Design the floor of a drone's battery cage. The loaded tray weighs 6 kg and slides in from the rear on two guides that lie on the floor, from x = 69 to 84 on each side. Datum: the cage's centre on the floor's top face, y rearward.

Two sprung pins, 5 mm across, ride on the tray and end up at x ±56, y = 136. Their tips hang 3 mm below the datum face. The floor must lift them as the tray comes in, then catch them; either alone has to hold 400 N. The tray's straps pass 1.5 mm above the floor.

Posts stand over the guides at ±77, ±116 and take M5 screws from below. Side walls 1 mm thick have 20 mm tabs at x ±85, y ±62. A sensor boom bolts on underneath with two M4 at ±14, 112. The cage is 178 x 250 mm outside. 50 a year.

The pins must latch without a hand on them, so the floor itself carries the ramps. I laser-cut it from 2 mm 5052-H32, which bends at a 2.5 mm radius. Two tongues, 22 mm wide, run out at the rear and turn down 20° for 15 mm. Their ends lie 5.1 mm below the top face, so a pin tip at 3 mm meets the slope with 2 mm to spare.

Each pin then drops into a slot of 8 x 6 mm, with 0.5 mm of play fore and aft. At 400 N one pin bears on 5 x 2 mm, or 40 MPa.

The boom's holes are 4 mm, for studs pressed in flush, because a screw head would catch the straps. A window of 132 x 190 mm takes out weight; it leaves 23 mm at each side under the guides and 41 mm at the rear, where boom and latches load the sheet.

The part in FreeCAD (millimetres):

```python
"""Cage floor. Its underside is z = 0, so the datum face, its top, is z = 2."""

import math
import FreeCAD as App
import Part
from FreeCAD import Vector


def sin(degrees):
    return math.sin(math.radians(degrees))


def cos(degrees):
    return math.cos(math.radians(degrees))


def tan(degrees):
    return math.tan(math.radians(degrees))


CLEAR = {3: 3.4, 4: 4.5, 5: 5.5}
CAGE = (178, 250)
CAGE_PLATE_T = 2
POST_D = 12
POST_AT = (77, 116)
SIDE_WALL_X = 85
SIDE_WALL_T = 1
TAB_L = 20
TAB_Y = 62
FLOOR_WINDOW = (132, 190)
FLOOR_WINDOW_Y = -11
GUIDE_X = 69
PLUNGER_AT = (56, 136)
STRIKE_W, STRIKE_SLOT, RAMP_Y, RAMP_L, RAMP_SLOPE, RAMP_BEND_R = 22, (8, 6), 149, 15, 20, 2.5
WALL_Y = POST_AT[1] + POST_D / 2
BOOM_BOLT = (14, 112)


def corners(x, y):
    return [(x, y), (-x, y), (-x, -y), (x, -y)]


def section(points, x, width):
    """A closed outline; a third number rounds that corner."""
    outline = Part.makePolygon([Vector(x - width / 2, p[0], p[1]) for p in points + points[:1]])
    solid = Part.Face(outline).extrude(Vector(width, 0, 0))
    for p in points:
        if len(p) > 2:
            corner = Vector(x, p[0], p[1])
            edges = [e for e in solid.Edges if e.CenterOfMass.distanceToPoint(corner) < 0.01]
            solid = solid.makeFillet(p[2], edges)
    return solid


def holes(places, d):
    return [Part.makeCylinder(d / 2, CAGE_PLATE_T, Vector(x, y, 0)) for x, y in places]


def block(length, width, x=0, y=0, r=0):
    """A plate centred on (x, y), its upright edges rounded by r."""
    box = Part.makeBox(length, width, CAGE_PLATE_T, Vector(x - length / 2, y - width / 2, 0))
    if r:
        box = box.makeFillet(r, [e for e in box.Edges if e.BoundBox.ZLength > CAGE_PLATE_T / 2])
    return box


BOOM_BOLTS = [(BOOM_BOLT[0], BOOM_BOLT[1]), (-BOOM_BOLT[0], BOOM_BOLT[1])]
PLUNGER_PLACES = [(s * PLUNGER_AT[0], PLUNGER_AT[1]) for s in (1, -1)]
STRIKE_END = RAMP_Y - 2  # where the flat plan hands over to the bend


def floor_plate():
    """Two tongues at the rear carry the slots for the plungers."""
    plate = block(*CAGE, r=CAGE[0] / 2 - POST_AT[0])
    tongues = [block(STRIKE_W, STRIKE_END - WALL_Y, x, (STRIKE_END + WALL_Y) / 2) for x, _ in PLUNGER_PLACES]
    plate = plate.multiFuse(tongues).removeSplitter()
    plate = plate.makeFillet(3, [
        e for e in plate.Edges
        if e.BoundBox.ZLength > CAGE_PLATE_T / 2
        and abs(e.CenterOfMass.y - CAGE[1] / 2) < 0.01
        and abs(e.CenterOfMass.x) < GUIDE_X
    ])
    cuts = holes(corners(*POST_AT), CLEAR[5])
    cuts += [block(SIDE_WALL_T + 0.5, TAB_L + 0.4, x, y) for x, y in corners(SIDE_WALL_X, TAB_Y)]
    cuts.append(block(*FLOOR_WINDOW, y=FLOOR_WINDOW_Y, r=8))
    cuts += [block(*STRIKE_SLOT, x, y, 2) for x, y in PLUNGER_PLACES]
    cuts += holes(BOOM_BOLTS, 4)
    return plate.cut(cuts)


t, shift = CAGE_PLATE_T, CAGE_PLATE_T * tan(RAMP_SLOPE / 2)
y, z = RAMP_Y + RAMP_L * cos(RAMP_SLOPE), t - RAMP_L * sin(RAMP_SLOPE)
ramp = [(STRIKE_END, t), (RAMP_Y, t, RAMP_BEND_R + t), (y, z), (y - t * sin(RAMP_SLOPE), z - t * cos(RAMP_SLOPE)), (RAMP_Y - shift, 0, RAMP_BEND_R), (STRIKE_END, 0)]
floor = floor_plate().multiFuse([section(ramp, x, STRIKE_W) for x, _ in PLUNGER_PLACES])

result = floor.removeSplitter()
Part.show(result)
```
